Position errors at the encoder become errors at the tool, so this loose middle piece of its coupling must have no lash. It joins two steel hubs whose axes may be a few hundredths of a millimetre apart.

Datum: midway between the hubs, on the axis. Their faces are 1.5 mm away on each side. Each hub is a disc 32 mm across and 4 mm thick, with two opposite slots 4.00 mm wide that run from 8 mm off the axis out through the rim. The slots of one hub stand at 90° to the other's. Their mouths widen over the first 1.5 mm.

When the motor accelerates hardest, the coupling carries about 0.05 N m. It turns at up to 4,000 r/min, greased, next to a hot motor. We build 10,000 motors a year, with one of these in each.

Zero lash with sliding calls for lugs that spring. Each of the four lugs is slit into two leaves 0.83 mm thick, and is 4.06 mm wide over both, 0.06 more than its slot.

The torque puts 0.05 / 0.026 = 2 N on each lug. A leaf presses with an estimated 14 N, still to be measured, so it doesn't lift off.

That pinch must survive heat. PPS with 40% glass stays stiff when hot. It grows two to four times as much as steel, but 60 °C of warming adds less than 0.01 mm to the 0.06 mm of pinch, so the lugs stay tight. The piece is injection moulded, but moulding can't hold hundredths, so the lugs' flanks are milled to size.

The lugs sit 13 mm from the axis and are 4.5 mm long and 4 mm high. They reach past the widened mouths into the straight part of the slots and, with the piece midway, stop 0.5 mm short of the hub's back. The ring between them is 2 mm thick, which leaves 0.5 mm of float on each side.

The model, in build123d:

```python
"""Coupling slider. Z is the axis; z = 0 is one face of the ring, so the brief's datum lies at z = 1."""

from build123d import *

STOCK = 0.5  # on the width of a moulded lug: 0.25 is milled off each flank
MOULD_DRAFT = 0.5
SLIDER_D = 32
SLIDER_BORE = 12
SLIDER_T = 2
LUG_W, LUG_L, LUG_H, LUG_AT, LUG_SLIT = 4.06, 4.5, 4, 13, 2.4  # slit lugs spring in their greased slots, 14 N a leaf, so that the encoder has no lash


def facing(z, way=1):
    """A workplane on an end face that looks along +Z or -Z."""
    return Plane((0, 0, z), x_dir=(1, 0, 0), z_dir=(0, 0, way))


SLIDER_SIDES = ((0, -1, 0), (SLIDER_T, 1, 90))  # face, way and angle of each pair of lugs


def slider_moulding():
    leaf = (LUG_W - LUG_SLIT) / 2 + STOCK / 2
    with BuildPart() as slider:
        with BuildSketch():
            Circle(SLIDER_D / 2)
            Circle(SLIDER_BORE / 2, mode=Mode.SUBTRACT)
        extrude(amount=SLIDER_T)
        for z, way, angle in SLIDER_SIDES:
            with BuildSketch(facing(z, way)), PolarLocations(LUG_AT, 2, angle), GridLocations(0, LUG_SLIT + leaf, 1, 2):
                Rectangle(LUG_L, leaf)
            extrude(amount=LUG_H, taper=MOULD_DRAFT)
    return slider.part


with BuildPart() as slider:
    add(slider_moulding())
    for z, way, angle in SLIDER_SIDES:
        with BuildSketch(facing(z, way)):
            Circle(SLIDER_D / 2)
            Rectangle(SLIDER_D, LUG_W, rotation=angle, mode=Mode.SUBTRACT)
        extrude(amount=LUG_H, mode=Mode.SUBTRACT)

result = slider.part
```
